Under a pool robot, the suction must reach forward to the dirt that the front brush loosens, and not draw clean water from the sides and rear. This part closes those three sides.

Datum: x from the middle, y rearward from the nose, heights from the pool floor.

The robot's flat underside is 14.4 mm up and 3 mm thick; you may pierce it where it is free. The suction slot, 174 × 40 mm, is centred at y 305. Keep these uncovered: drains 44 mm across at (±83, 238), screw wells 9 mm across at (±117.5, 109.5) and (±117.5, 204.5), and wells 10 mm across at (±143, 232), (±132, 397) and (0, 402).

The robot crosses drain covers and tile edges of a few millimetres, driving forward, backward and turning. Chlorinated water and sand; 30,000 a year, fitted by hand.

The skirt has to yield to every tile edge, so it is moulded in EPDM rubber, which lasts in chlorinated water.

In plan it is a U, open forward from y 163. Its foot is about 278 mm wide there and narrows to the rear, passing between the drains and the outer screw wells. The lip ends 2 mm above the floor: high enough not to drag on a flat floor, and low enough to hold back most of the side flow. The gap under it is about 630 mm long and so has 1,260 mm², and the slits add some 200 mm², against 4,000 mm² at the open front; about a quarter of the water still comes from the sides and rear. With the lip 4.4 mm up, the gap would have 2,800 mm² and that share would be some two fifths.

The wall, measured square to its face, thins from 2.0 mm at the root to 1.3 mm at the lip and flares outward by 4 mm, so an obstacle folds it. Fifteen slits, 1.4 mm wide, divide it into flaps, so a bump lifts only one or two and the rest stay down.

A foot 8 mm wide lies against the underside. Twelve barbed pegs, 3.5 mm thick, are pulled through its 3 mm wall; no screws stand in the sand, and the barbs strip out of the mould. Each peg has a tail 3 mm thick and 20 mm long on its tip, to be cut off close above the barb after fitting. Without the tail, the barb's cone would jam in its 3.6 mm hole with its end still 2.1 mm short of the inner face; with it, some 18 mm stands out there to pull.

CAD program (CadQuery, mm):

```python
"""Skirt. z = 0 lies 1.4 mm above the pool floor, so the robot's underside is at z = 13."""

from math import atan2, cos, degrees, radians, sin
import cadquery as cq

WALL = 3
SIDES = (1, -1)


def polar(centre, radius, angle):
    return centre[0] + radius * cos(radians(angle)), centre[1] + radius * sin(radians(angle))


def both(places):
    """Each place, and its twin on the other side of the robot."""
    return [(side * x, *rest) for x, *rest in places for side in (SIDES if x else (1,))]


FLOOR_Z = 13
SKIRT_FRONT, SKIRT_REAR, SKIRT_CORNER, SKIRT_FOOT, SKIRT_Z, SKIRT_FLARE = (120, 160), (100, 342), 19, 8, 0.6, 4  # the lip ends 2 mm above the pool floor
SKIRT_SLITS, PEG_D = (0, 40, 80), 3.5
TAIL_D, TAIL = 3, 20  # pulls each peg through, and is then cut off close above the barb


def tiers(*outlines):
    """A solid with straight flanks from each outline to the next."""
    return cq.Workplane(obj=cq.Solid.makeLoft([outline.val() for outline in outlines], True))


def pull_through(x, y, z, grip):
    """A rubber peg whose barb is pulled by its tail through a wall that is grip thick."""
    r, tip = PEG_D / 2, grip + 3.5
    profile = [(0, -0.5), (r, -0.5), (r, grip), (r + 0.7, grip), (r + 0.7, grip + 0.6), (TAIL_D / 2, tip), (TAIL_D / 2, tip + TAIL), (0, tip + TAIL)]
    return cq.Workplane("XZ").polyline(profile).close().revolve(360, (0, 0, 0), (0, 1, 0)).translate((x, y, z))


def skirt_line(z, inset):
    """The outline of a band that is laid round the skirt's four corners."""
    (x0, y0), (x1, y1) = SKIRT_FRONT, SKIRT_REAR
    centres = [(x0 + 4, y0 - 36), (x1, y1), (-x1, y1), (-x0 - 4, y0 - 36)]
    r = SKIRT_CORNER - inset
    normals = [degrees(atan2(q[1] - p[1], q[0] - p[0])) - 90 for p, q in zip(centres, centres[1:] + centres[:1])]
    line = cq.Workplane("XY", origin=(0, 0, z)).moveTo(*polar(centres[0], r, normals[-1]))
    for k, centre in enumerate(centres):
        start, end = normals[k - 1], normals[k]
        middle = start + ((end - start) % 360) / 2
        line = line.threePointArc(polar(centre, r, middle), polar(centre, r, end))
        if k < len(centres) - 1:
            line = line.lineTo(*polar(centres[k + 1], r, end))
    return line.close()


def skirt_leg(share):
    """A place on the middle of the skirt's foot, along its right leg."""
    x, y = (a + share * (b - a) for a, b in zip(SKIRT_FRONT, SKIRT_REAR))
    return x + SKIRT_CORNER - SKIRT_FOOT / 2, y + 1.5


SKIRT_PEGS = both([skirt_leg(share) for share in (0.06, 0.26, 0.62, 0.98)] + [(x, SKIRT_REAR[1] + SKIRT_CORNER - SKIRT_FOOT / 2) for x in (15, 60)])


def make_skirt():
    foot_z = FLOOR_Z - 2
    skirt = (
        tiers(skirt_line(SKIRT_Z, -SKIRT_FLARE), skirt_line(foot_z, 0), skirt_line(FLOOR_Z, 0.1))
        .cut(tiers(skirt_line(SKIRT_Z - 0.1, 1.4 - SKIRT_FLARE), skirt_line(foot_z, 2.2)))
        .cut(skirt_line(foot_z - 1, SKIRT_FOOT).extrude(4))
        .cut(cq.Workplane("XY", origin=(0, SKIRT_FRONT[1] - 37, 0)).rect(400, 80).extrude(20, taper=2))
    )

    slit = cq.Workplane("XY").box(1.4, 24, foot_z - 0.5, centered=(True, True, False))
    for x, y in both([(x, SKIRT_REAR[1] + SKIRT_CORNER) for x in SKIRT_SLITS]):
        skirt = skirt.cut(slit.translate((x, y, 0)))
    side_slits = [(skirt_leg(share), 96) for share in (0.24, 0.46, 0.68, 0.9)] + [(polar(SKIRT_REAR, SKIRT_CORNER, 45), -45)]
    for (x, y), angle in side_slits:
        side_slit = slit.rotate((0, 0, 0), (0, 0, 1), angle).translate((x, y, 0))
        skirt = skirt.cut(side_slit).cut(side_slit.mirror("YZ"))

    for x, y in SKIRT_PEGS:
        skirt = skirt.union(pull_through(x, y, FLOOR_Z, WALL))
    return skirt


result = make_skirt()
```
